An electronic breaker gets its current rating from resistors on a small board. Design the housing by which an electrician plugs that board in from the front.

z = 0 is the ledge in the breaker's lid on which the housing sits; the lid's face is at z = 10. The well is 18.15 mm square. Under the lid, catch edges 8 mm long face back at z = 2.1, on the two sides across y. At the middle of each, a 2 mm wide way lets in a puller's blade. On the +x side a key, 2.6 wide and 5 high, juts 1 mm into the well, so that a turned plug is stopped before its pins meet the socket.

The board is 15 x 14 x 1.6 mm, front face at z = 5.5, with a notch 1.6 mm wide in its -x edge. Flame-retardant, indoors, changed a few times in its life. 3,000 a year.

The housing must snap in by hand, come out only with a puller, and go in one way round. It is a moulded cup, 18 mm square and 10.5 mm high, with 1.2 mm walls, in flame-retardant polycarbonate, which is tough enough for snap arms.

Two slits in each y side free an arm 6 mm wide and 8.8 mm long. Its barb stands out 0.7 mm with its flat side at z = 2, just behind the lid's catch edge. Bending it in strains the arm by about 1.5 x 1.2 x 0.7 / 6.8² = 2.7%, bearable for a few changes. A narrow ramp on each barb lets the puller's blade press the arm in.

A slot in the +x wall passes the lid's key. Inside, four ribs seat the board at z = 5.5, and a fifth enters its notch, so the board can't be glued in wrongly. The front has a shallow 14 mm square recess.

The model, in CadQuery:

```python
"""Rating plug. The burden resistors on its board set the breaker's rating. Two arms snap under the lid; a puller's blades free them by their ramps."""

import cadquery as cq

SIDES = (1, -1)
DRAFT = 0.6
LID_FACE = 87
PLUG_SIZE = 18
KNOB_TOP = LID_FACE + 0.5
PLUG_SEAT = 77
BOARD_Y = 73
BOARD_T = 1.6
PLUG_WALL = 1.2
PLUG_CREST = 2
SOCKET_H = 4.3
HEADER_H = 2
PLUG_ARM, PLUG_BARB, PLUG_RAMP, PLUG_KEY, PLUG_RIB_X = 6, 0.7, (1.6, 4), (2.6, 5), 5.5  # ramp and key: wide, high
PLUG_BOARD_Y = BOARD_Y + 2 * BOARD_T + SOCKET_H + HEADER_H


def span(x0, x1, y0, y1, r):
    """A rectangle given by its bounds, with corners of radius r."""
    return (
        cq.Sketch()
        .push([((x0 + x1) / 2, (y0 + y1) / 2)])
        .rect(abs(x1 - x0), abs(y1 - y0))
        .reset()
        .vertices()
        .fillet(r)
    )


def square(size, r):
    """A centred square with corners of radius r."""
    return span(-size / 2, size / 2, -size / 2, size / 2, r)


def downward(z):
    """A workplane at height z that faces down."""
    return cq.Workplane(cq.Plane(origin=(0, 0, z), xDir=(1, 0, 0), normal=(0, 0, -1)))


def mirrored(points):
    """The corners of an outline that is symmetric about x = 0, from its right half."""
    return [(-x, y) for x, y in reversed(points)] + list(points)


def opening(points, r):
    """A symmetric outline from its right half, its top corners rounded by r."""
    corners = mirrored(points)
    return cq.Sketch().polygon(corners + corners[:1]).vertices(">Y").fillet(r)


PLUG_H = KNOB_TOP - PLUG_SEAT


def plug_body():
    cup = square(PLUG_SIZE, 1.7)
    upper = (
        cq.Workplane("XY", origin=(0, 0, PLUG_CREST))
        .placeSketch(cup)
        .extrude(PLUG_H - PLUG_CREST, taper=DRAFT)
    )
    lower = downward(PLUG_CREST).placeSketch(cup).extrude(PLUG_CREST, taper=DRAFT)
    recess = downward(PLUG_H).placeSketch(square(PLUG_SIZE - 4, 1)).extrude(0.2)
    return upper.union(lower).cut(recess)


half, room, roof, seat = PLUG_SIZE / 2, PLUG_SIZE - 2 * PLUG_WALL, PLUG_H - PLUG_WALL, PLUG_BOARD_Y - PLUG_SEAT

hollow = cq.Workplane("XY").placeSketch(square(room, 0.7)).extrude(roof, taper=DRAFT)

# the board's seats
ribs = (
    downward(roof)
    .placeSketch(
        *[
            span(s * PLUG_RIB_X, s * (half - 0.3), y - PLUG_WALL / 2, y + PLUG_WALL / 2, 0.5)
            for s in SIDES
            for y in (-PLUG_RIB_X, PLUG_RIB_X)
        ]
    )
    .extrude(roof - seat, taper=DRAFT)
)

# enters the board's notch
key = (
    downward(roof)
    .placeSketch(span(0.5 - half, -PLUG_RIB_X, -PLUG_WALL / 2, PLUG_WALL / 2, 0.5))
    .extrude(roof - seat + BOARD_T, taper=DRAFT)
)

plug = plug_body().cut(hollow).union(ribs).union(key)


def inside_corner(edge):
    """Whether the edge lies on the roof, or where a rib or the key meets the wall."""
    c = edge.Center()
    on_roof = abs(c.z - roof) < 0.01
    on_wall = abs(abs(c.x) - room / 2) < 0.1 and abs(c.y) < room / 2 - 1 and PLUG_CREST + 1 < c.z < roof
    return on_roof or on_wall


plug = plug.edges().filter(inside_corner).fillet(PLUG_WALL / 3)

for wide, rise in ((PLUG_ARM, 0), PLUG_RAMP):
    for s in SIDES:
        barb = (
            cq.Workplane("YZ")
            .polyline(
                [
                    (s * (half - 0.1), 0.2),
                    (s * (half + PLUG_BARB), PLUG_CREST - 0.3),
                    (s * (half + PLUG_BARB), PLUG_CREST),
                    (s * (half - 0.1), PLUG_CREST + rise),
                ]
            )
            .close()
            .extrude(wide / 2, both=True)
        )
        plug = plug.union(barb)

# slits beside the arms
slit = opening([(0.45, roof - 0.5), (0.55, 0)], 0.4)
slits = (
    cq.Workplane("XZ")
    .placeSketch(*[slit.moved(cq.Location(cq.Vector(s * (PLUG_ARM + 1) / 2, 0, 0))) for s in SIDES])
    .extrude(PLUG_SIZE, both=True)
)

# for the lid's key
keyway = (
    cq.Workplane("YZ")
    .placeSketch(opening([(PLUG_KEY[0] / 2 + 0.1, PLUG_KEY[1] + 0.4), (PLUG_KEY[0] / 2 + 0.4, 0)], 0.4))
    .extrude(PLUG_SIZE)
)

result = plug.cut(slits).cut(keyway)
```
